The cover closes a toy loader's gearbox and carries its motor; 200,000 a year. Positions are (x, z); y is measured from the joint with the case, outward. Case and cover may shrink differently.
- 4 mm axles, passing through: (0, 28), (84, 28).
- 2 mm pins, fixed in the case: (18.4, 40.4), (42, 49.3), (65.6, 40.4), tips at y = 1.6; (91.5, 44.2), tip at 11.6.
- Sliding 2.3 mm spindle: (77.7, 50.6).
- Lever shaft: (60, 59.5), 8 mm at y = 15.5 tapering to 7.7 at the joint; 125 N sideways.
- Motor: (95.9, 57.5), face at y = 11.3, can 20.1 mm, 15.1 over flats, 7.5 mm pinion fitted. A saddle on the chassis, behind it, keeps it in.
- Case holes, 2.54 mm: (102.5, 34.3); slot, (31.3, 62).
- 2.3 mm screws: (2.3, 41), (42, 33), (97.5, 29.2), (84, 66.8).
- Gears end at y = -0.3, but those at spindle and long pin, 25.2 and 22.8 mm across, reach 9.75 and 9.5. Gate stubs add 0.5 mm, 4 mm off-centre (axles 5.3), but not at the spindle, where only the gear's 4.2 mm hub reaches 9.75.

Spindle and lever shaft run directly in this piece, so it is acetal, moulded with 1.5 mm walls. A flat floor covers the low gears, and a tub with its inside at y = 9.8 covers the two tall ones and the pinion.

One 2.4 mm peg at (102.5, 34.3) locates the cover; the second only keeps it from turning. Pin, axle and screw holes more than 30 mm from the first are slots, 0.8 mm longer than wide, that point at it. Shrinkage can then differ, while the slots' sides still back the pins.

Ring grooves 0.5 mm deep give the gate stubs room. The motor goes in from outside with its pinion on, through an 8.2 mm hole, and sits in a cradle 11 mm deep.

The lever shaft gets a bearing 15.2 mm long, braced by two ribs to the nearest pins' seats. Its 125 N remains the hardest load here, and needs a test.

The model, in CadQuery:

```python
"""Gear cover. Its joint with the case, the brief's y = 0, lies here at y = -13.2."""

from math import atan2, cos, degrees, dist, radians, sin, sqrt, tan
import cadquery as cq


def polar(r, angle, centre=(0, 0)):
    return centre[0] + r * cos(radians(angle)), centre[1] + r * sin(radians(angle))


def bearing(a, b):
    return degrees(atan2(b[1] - a[1], b[0] - a[0]))


THIN = 1.5
DRAFT = 0.6
CLEAR = 2.6
BOSS = 4.8
WHEELBASE, AXLE_Z = 84, 28
AXLES = [(0, AXLE_Z), (WHEELBASE, AXLE_Z)]
AXLE_D = 4
LEVER_AT = (60, 59.5)
MODULE = 0.6
SHIFT = 0.4
PINION_T, STEP_T, CLUTCH_T, IDLER_T, AXLE_T = 10, 36, 40, 42, 32


def centres(a, b):
    return MODULE * ((a + b) / 2 + SHIFT * (PINION_T in (a, b)))


FRONT_IDLER = polar(centres(AXLE_T, IDLER_T), 34, AXLES[0])
MID_IDLER = WHEELBASE / 2, FRONT_IDLER[1] + sqrt(centres(IDLER_T, IDLER_T) ** 2 - (WHEELBASE / 2 - FRONT_IDLER[0]) ** 2)
IDLERS = [FRONT_IDLER, MID_IDLER, (WHEELBASE - FRONT_IDLER[0], FRONT_IDLER[1])]
CLUTCH_AT = polar(centres(IDLER_T, PINION_T), 40, IDLERS[2])
STEP_AT = polar(centres(CLUTCH_T, PINION_T), -25, CLUTCH_AT)
MOTOR_AT = polar(centres(STEP_T, PINION_T), 72, STEP_AT)
SPLIT_Y = -13.2
TUB_Y = -3.4
GAP = 0.3
LID_OUT = SPLIT_Y + THIN
MOTOR_Y = TUB_Y + THIN
CASE_SCREWS = [((2.3, 41), FRONT_IDLER), ((42, 33), MID_IDLER), ((97.5, 29.2), STEP_AT), ((84, 66.8), CLUTCH_AT)]
CASE_PEGS = [(polar(16.6, 130, MID_IDLER), MID_IDLER), (polar(14.8, -42, STEP_AT), STEP_AT)]
IDLER_PIN_L = 10
STEP_PIN_L = 20
GEAR_PIN_Y = -21.6
PLAY = 0.08
PEG_D = 2.4
GEAR_HUB_D, AXLE_HUB_D, GATE_OFF, GATE_ROOM = 5.4, 8, 1.3, 0.5  # a gate stands this far off its hub, and turns over a ring groove this deep
GATE_PAD_D = 14  # pads behind the idlers' grooves keep the wall whole
DATUM, ROUND_WITHIN, SLOT_PLAY, PIN_POCKET = CASE_PEGS[1][0], 30, 0.8, 2.2  # the rear peg locates the cover; further from it, holes are slots
MOTOR_D = 20.1
MOTOR_FLATS = 15.1
SPINDLE_D = 2.3
CAM_Y = 2.3
CAM_D = 8


def pad(outline, a, b, taper=0):
    """Extrudes an outline in the side view from y = a to y = b. A taper narrows it toward b."""
    return cq.Workplane("XZ", origin=(0, a, 0)).polyline(outline).close().extrude(a - b, taper=taper)


def peg(spots, d, a, b, taper=0):
    """Round pegs along y from a to b. A taper narrows them toward b."""
    end = d / 2 - abs(b - a) * tan(radians(taper))
    post = (
        cq.Workplane("XY")
        .polyline([(0, a), (d / 2, a), (end, b), (0, b)])
        .close()
        .revolve(360, (0, 0, 0), (0, 1, 0))
    )
    pegs = cq.Workplane("XZ")
    for x, z in spots:
        pegs.add(post.translate((x, 0, z)))
    return pegs


TRAIN = [(at, AXLE_T) for at in AXLES] + [(at, IDLER_T) for at in IDLERS]
TUB = [(CLUTCH_AT, CLUTCH_T), (STEP_AT, STEP_T), (MOTOR_AT, 31)]


def lobes(gears, wall, y0, y1):
    rounds = cq.Workplane("XZ")
    for at, count in gears:
        rounds.add(peg([at], MODULE * (count + 2) + 1.3 + 2 * wall, y0, y1, DRAFT))
    return rounds


def slotted(spots, d, a, b, taper=0):
    """Round near the rear peg; further off, slots that point at it, so that case and cover may shrink differently."""
    holes = cq.Workplane("XZ")
    for at in spots:
        if dist(at, DATUM) < ROUND_WITHIN:
            holes.add(peg([at], d, a, b, taper))
            continue
        way = bearing(at, DATUM)
        slot = cq.Workplane("XZ", origin=(at[0], a, at[1])).slot2D(d + SLOT_PLAY, d, way)
        if taper:
            end = d - 2 * abs(b - a) * tan(radians(taper))
            slot = slot.workplane(offset=a - b).slot2D(end + SLOT_PLAY, end, way).loft(ruled=True)
        else:
            slot = slot.extrude(a - b)
        holes.add(slot)
    return holes


def bore(body, spots, d, mouth, end):
    """A hole with a lead-in, for what has to find it as the gearbox is closed."""
    return body.cut(slotted(spots, d, mouth, end)).cut(slotted(spots, d + 0.8, mouth, mouth + 0.5, 45))


def gate_grooves(spots, hub, y):
    """Room for the gears' gates, round the lands that their hubs run on."""
    return (
        cq.Workplane("XZ", origin=(0, y, 0))
        .pushPoints(spots)
        .circle(hub / 2 + 2 * GATE_OFF)
        .circle(hub / 2)
        .extrude(-GATE_ROOM)
    )


def gearbox_flange(y):
    flange = lobes(TRAIN + TUB, THIN, SPLIT_Y, y).combine()
    flange = flange.union(peg([LEVER_AT], CAM_D + 4, SPLIT_Y, y, DRAFT))
    for at, near in CASE_SCREWS + CASE_PEGS:
        way = bearing(at, near)
        flange = flange.union(peg([at], BOSS + 0.2, SPLIT_Y, y, DRAFT))
        flange = flange.union(pad([polar(r, way + a, at) for r, a in ((2.3, -90), (5, -35), (5, 35), (2.3, 90))], SPLIT_Y, y, DRAFT))
    return flange


def motor_body(grow, a, b):
    flats = (
        cq.Workplane("XZ", origin=(MOTOR_AT[0], a, MOTOR_AT[1]))
        .rect(30, MOTOR_FLATS + 2 * grow)
        .extrude(a - b, taper=DRAFT)
    )
    return peg([MOTOR_AT], MOTOR_D + 2 * grow, a, b, DRAFT).intersect(flats)


def make_gear_cover():
    cover = (
        gearbox_flange(LID_OUT)
        .union(peg(IDLERS, GATE_PAD_D, LID_OUT, LID_OUT + GATE_ROOM))
        .union(lobes(TUB, THIN, SPLIT_Y, MOTOR_Y))
        .union(peg([LEVER_AT], CAM_D + 3.6, LID_OUT, CAM_Y - GAP, DRAFT))
    )
    for idler in IDLERS[1:]:  # ribs that brace the lever shaft's bearing
        way = bearing(LEVER_AT, idler)
        cover = cover.union(
            pad([polar(THIN / 2, way + a, at) for at, a in ((LEVER_AT, 90), (LEVER_AT, -90), (idler, -90), (idler, 90))], LID_OUT, TUB_Y, DRAFT)
        )
    pegs_at = [at for at, _ in CASE_PEGS]
    cover = (
        cover.cut(lobes(TUB, 0, SPLIT_Y, TUB_Y))
        .union(peg([CLUTCH_AT], 5.5, MOTOR_Y, MOTOR_Y + 0.8))
        .union(peg(pegs_at, PEG_D, SPLIT_Y, SPLIT_Y - 2, DRAFT))
        .union(peg(pegs_at, PEG_D - 0.05, SPLIT_Y - 2, SPLIT_Y - 3, 25))
        .union(motor_body(THIN + 0.1, MOTOR_Y, MOTOR_Y + 11))
        .cut(motor_body(0.12, MOTOR_Y + 11, MOTOR_Y))
        .cut(peg([MOTOR_AT], 8.2, TUB_Y, MOTOR_Y))
        .union(peg(IDLERS, 4.6, LID_OUT, LID_OUT + THIN))
        .union(peg(AXLES, AXLE_D + 3, LID_OUT, LID_OUT + THIN))
        .union(peg([STEP_AT], 4.6, MOTOR_Y, MOTOR_Y + 2.2))
        .cut(gate_grooves(IDLERS, GEAR_HUB_D, SPLIT_Y))
        .cut(gate_grooves(AXLES, AXLE_HUB_D, SPLIT_Y))
        .cut(gate_grooves([STEP_AT], GEAR_HUB_D, TUB_Y))
    )
    cover = bore(cover, IDLERS, PIN_POCKET, SPLIT_Y, GEAR_PIN_Y + IDLER_PIN_L + 0.2)
    cover = bore(cover, [STEP_AT], PIN_POCKET, TUB_Y, GEAR_PIN_Y + STEP_PIN_L + 0.2)
    cover = bore(cover, AXLES, AXLE_D + 0.2, SPLIT_Y, TUB_Y)
    return (
        cover.cut(peg([CLUTCH_AT], SPINDLE_D + PLAY, TUB_Y, CAM_Y))
        .cut(slotted([at for at, _ in CASE_SCREWS], CLEAR, SPLIT_Y, LID_OUT))
        .cut(peg([LEVER_AT], CAM_D + 0.25, CAM_Y, SPLIT_Y, DRAFT))
    )


result = make_gear_cover()
```
